- Passes the torque of a robot joint's gear to the next casting: 459 N m at peak.
- Datum: joint axis; z = 0 at the ring of seam screws, z toward the gear.
- Next casting: bore 132 mm, face at z = 7, floor at z = −8 outside 126 mm diameter. Radial holes at z = 0 every 22.5°: 6 mm spring pins at 0° and 157.5°, M5 screws elsewhere.
- Gear ring: 109.96 mm across, face at z = 4. Sixteen M5 screws on a 100 mm circle pass through it into threads behind.
- The fixed housing starts at z = 7.5. Its 132 mm lip seal runs from z = 8 to 12.
- A cable tube, 24.96 mm across, is bonded in the centre and may start at z = −11; its 28 mm shoulder rests on this part at z = −0.5. Around the tube turns the rotor's hollow shaft, 35 mm across, which ends at z = 0 and must not touch this part. A 42 × 4 mm shaft seal runs on that shaft and sits in this part, flush with the gear ring's face or below.
- Grease on the gear side.
- 1,000 a year.

Casting, gear, tube and two seals must share one axis, so this is a lathe part in 6061-T6 bar. The housing's lip seal runs on the bare metal at no more than 0.14 m/s; wear there is to be tested.

One outside diameter, 131.9 mm from z = −8 to 13, serves as both spigot and seal track. A 110 mm recess centres the gear ring, which rests on a 12 mm thick floor.

At 5 N m an M5 screw clamps with about 5 kN. Sixteen of them at 50 mm radius hold 16 × 5 × 0.15 × 50 = 600 N m by friction, above the 459 N m peak. Their heads are sunk 5.5 mm. They stand half a pitch from the radial holes, which keeps more metal between the two rings. Each spring pin takes 459 / (2 × 0.066) = 3.5 kN.

The seal pocket leaves 7.5 mm of floor. A 3 mm hub lengthens the tube's bond to 10.5 mm.

The model, in CadQuery:

```python
"""Large output flange."""

from math import hypot
import cadquery as cq

MILLED_PLAY = 0.1
CLEAR = {2: 2.4, 2.5: 2.9, 3: 3.4, 4: 4.5, 5: 5.5, 6: 6.6, 8: 9}
HEAD = {2: (3.8, 1.5), 2.5: (4.5, 2), 3: (5.5, 2.5), 4: (7, 3), 5: (8.5, 4), 6: (10, 5), 8: (13, 6)}  # ISO 4762: diameter, key
SEAM_LIP = 1.5
SEAM_GAP = 0.5
SEAM_PLACES, SEAM_DOWELS = 16, (0, 7)  # two of the places take spring dowels, which carry the torque and fit one way only

# Large seam
ring, spigot, depth = 11, 132, 8
screw, screw_l, dowel = 5, 12, 6
end = ring / 2 + SEAM_LIP  # the mouth's end face, from the screw circle
sunk = screw_l - 1.5  # depth of the holes in a spigot

# Arm line
nose_seal, tube_end = 42, 25

SEAL_W = 4
SPLINE_SCREWS = 16
FLANGE_HUB = 3

# Large joint: the levels of the stack, from its output end
spline, spline_pcd, spline_z = 110, 100, 4
bottom = end + SEAM_GAP
relief_z = spline_z - SEAL_W - 0.5
tube_z = -depth - FLANGE_HUB


def chamfered(corners):
    """A closed outline of (r, z); a third number breaks that corner."""
    points = []
    for before, (r, z, *size), after in zip([corners[-1], *corners], corners, [*corners[1:], corners[0]]):
        for other in (before, after) if size else ():
            share = size[0] / hypot(other[0] - r, other[1] - z)
            points.append((r + (other[0] - r) * share, z + (other[1] - z) * share))
        if not size:
            points.append((r, z))
    return points


def revolved(corners):
    """A round piece about Z, from its half section."""
    return cq.Workplane("XZ").polyline(chamfered(corners)).close().revolve(360, (0, 0, 0), (0, 1, 0))


def radial_places(r, dowels=False):
    """A seam's screws, or its dowels, at this radius; z outward."""
    return [cq.Location((0, 0, 0), (0, 0, 1), k * 360 / SEAM_PLACES) * cq.Location((r, 0, 0), (0, 1, 0), 90)
            for k in range(SEAM_PLACES) if (k in SEAM_DOWELS) == dowels]


def blind_hole(d, depth):
    """A blind hole along -z, which ends in its drill's point."""
    return revolved([(0, 0), (d / 2, 0), (d / 2, -depth), (0, -depth - 0.3 * d)])


r, top = (spigot - MILLED_PLAY) / 2, bottom + SEAL_W + 1.5
hub, bore = tube_end / 2 + 4, tube_end / 2
flange = revolved([
    (bore, tube_z), (hub, tube_z, 0.5), (hub, -depth), (r, -depth, 0.5), (r, top, 0.8),
    (spline / 2, top, 0.5), (spline / 2, spline_z), (nose_seal / 2, spline_z, 0.4),
    (nose_seal / 2, relief_z), (bore, relief_z, 0.2),
])

flange_screws = (
    cq.Workplane("XY", origin=(0, 0, -depth))
    .polarArray(spline_pcd / 2, 180 / SPLINE_SCREWS, 360, SPLINE_SCREWS)
)
flange = (
    flange
    .cut(flange_screws.circle(CLEAR[screw] / 2).extrude(depth + spline_z))
    .cut(flange_screws.circle(HEAD[screw][0] / 2 + 0.5).extrude(screw + 0.5))
)

# The threads and dowel holes in a spigot.
thread = cq.Workplane("XY").circle(screw / 2).extrude(-sunk).val()
for at in radial_places(spigot / 2):
    flange = flange.cut(cq.Workplane(obj=thread.moved(at)))
dowel_hole = blind_hole(dowel, sunk).val()
for at in radial_places(spigot / 2, dowels=True):
    flange = flange.cut(cq.Workplane(obj=dowel_hole.moved(at)))

result = flange
```
